A small servo motor drives a welding robot's wrist through a toothed belt. This part holds the motor and lets the fitter tighten the belt.

Origin on the motor's axis at its flange face, x toward the driven pulley, 134.7 mm away, z along the motor's shaft. The motor hangs below the origin. It has a 40 mm square flange, a 30 mm pilot 2.5 high, and four 4.5 mm holes on a 46 circle, at 45°; its screws come from behind the flange. Four standoffs with M4 threads end level with the flange face, at x = 10 and 30, y = ±31. The pulley begins 9 mm above it.

Belt lengths vary, so the motor must move 2 mm either way along x. The belt pulls with up to 100 N, 23 mm above the flange. Dry, under a cover, whose inside is round behind the motor, with a radius of 39.9 mm about x = 4.7. 300 a year.

All the fixing points lie in one plane, so a flat plate is enough. It is 4 mm mild steel, cut by laser and zinc plated. Its corners behind the motor are cut off, so that it clears the cover by some 1.7 mm when the motor is 2 mm back.

The standoffs sit on one side of the motor, so the plate is a short cantilever. The belt brings 100 N × 23 mm = 2.3 N m. Where the motor's hole and the first two slots lie side by side, some 39 mm of width is left, and the stress there is about 22 MPa.

Four slots, 4.5 wide and 8.5 long, give the 2 mm of travel either way. They run along x, so the belt stays square to its pulleys while it is tightened. The motor's screws come from behind, so the plate itself is tapped M4; 4 mm gives over five threads. The 30.4 mm hole lets the pilot in. Plate and M4 screw heads together take 8 of the 9 mm below the pulley.

The model, in CadQuery:

```python
"""Motor plate."""

import cadquery as cq

CLEAR = {3: 3.4, 4: 4.5, 5: 5.5, 6: 6.6, 8: 9, 10: 11, 12: 13.5, 16: 18}

SERVO_100W_PCD = 46
SERVO_100W_M = 4  # flange screws
SERVO_100W_PILOT = 30
PLATE_SPOTS = [(10, 31), (10, -31), (30, 31), (30, -31)]
MOTOR_PLATE_T = 4

plate = (
    cq.Workplane("XY")
    .polyline([(39, 37), (1, 37), (-26, 22), (-26, -22), (1, -37), (39, -37)])
    .close()
    .extrude(MOTOR_PLATE_T)
)
plate = plate.edges("|Z exc <X").fillet(3)
plate = plate.edges("|Z and <X").fillet(8)

plate = (
    plate.faces(">Z")
    .workplane(origin=(0, 0, 0))
    .tag("top")
    .hole(SERVO_100W_PILOT + 2 * 0.2)
    .workplaneFromTagged("top")
    .pushPoints(PLATE_SPOTS)
    .slot2D(4 + CLEAR[4], CLEAR[4])
    .cutThruAll()
    .workplaneFromTagged("top")
    .polarArray(SERVO_100W_PCD / 2, 45, 360, 4)
    .hole(SERVO_100W_M)
)

result = plate
```
